A transformer station of about 765 kg is dragged over frozen ground on two angle runners, and this upright web is the main piece of a cross member that joins them and carries the tank; 600 are needed a year. Measured from the ground and the station's middle, each runner offers an upright face at 350 mm, up to 60 mm high, and a level face 5 mm above the ground that reaches inward to 295 mm, while the tank's two feet, 65 mm wide and centred at 260 mm, stand at a height of 140 mm on the web's edge and on a 5 mm rim strip that runs along its side, with outer faces at 350 and 140 mm and an outer bend radius of 17 mm. When the station rocks over a ridge, one cross member may bear all of it, 3.75 kN at each foot, and the ground between the runners must stay as free as possible.

The web has to bridge 700 mm between the runners, hold the feet at 140 mm and leave room for lumps of frozen ground. I make it an arch: a top bar 50 mm high with a 50 mm wide leg at each end, which leaves 90 mm free underneath.

It is laser-cut from 5 mm S235 plate in one piece, so no weld has to join bar and leg at the corners. The inner corners have a 5 mm radius. The outer ones have 17 mm, to follow the rim's bend.

With the ground pressing at a runner's outer face, 95 mm from a foot's centre, the bar sees 3750 x 95 / (5 x 50² / 6) = 171 MPa. That is under the steel's 235 MPa even without the rim's help.

Each leg is 135 mm high, and stands on the runner's level face and touches the upright one, so that it can be welded along both. A rolled 60 x 60 x 5 angle has a root radius of 8 mm, and a square outer corner would ride up on it, which would hold the web 8 mm too high. So the lower outer corner of each leg is taken off by 10 x 10 mm. The rim reaches down as far along the same face, so I ask its designer to make each of its ends 10 mm shorter too, or it would still hold the web up. The web is painted after welding.

The model, in FreeCAD:

```python
"""Bridge. The web of a cross member, in one piece with both legs. Origin: middle of the top edge, 140 above the ground. The web is drawn lying flat: y points up in the station, and z runs through the thickness."""

import FreeCAD as App
import Part
from FreeCAD import Vector

SLEDGE_X = 355  # outer face of a runner
RUNNER_T = 5
BRIDGE, BRIDGE_T, BRIDGE_R = 50, 5, 12  # an angle that is bent round the corners is welded from web and rim
BRIDGE_TOP = 140
CORNER_CUT = 10  # off each leg's lower outer corner, to clear the runner's root radius of 8


def outline(*points):
    corners = [Vector(x, y, 0) for x, y in points]
    return Part.Face(Part.makePolygon(corners + corners[:1]))


def mirrored(*half):
    """A section that is symmetric about y, from its right half."""
    return outline(*half, *[(-x, y) for x, y in half[::-1]])


def upright_edges(shape, y):
    """The edges through the thickness at height y of the section."""
    return [
        e for e in shape.Edges
        if abs(e.CenterOfMass.y - y) < 1e-4 and abs(e.CenterOfMass.z - BRIDGE_T / 2) < 1e-4
    ]


x, drop = SLEDGE_X - RUNNER_T, BRIDGE_TOP - RUNNER_T
section = mirrored((x, 0), (x, CORNER_CUT - drop), (x - CORNER_CUT, -drop), (x - BRIDGE, -drop), (x - BRIDGE, -BRIDGE))
part = section.extrude(Vector(0, 0, BRIDGE_T))
part = part.makeFillet(BRIDGE_R + BRIDGE_T, upright_edges(part, 0))
part = part.makeFillet(BRIDGE_T, upright_edges(part, -BRIDGE))

result = part
Part.show(result)
```
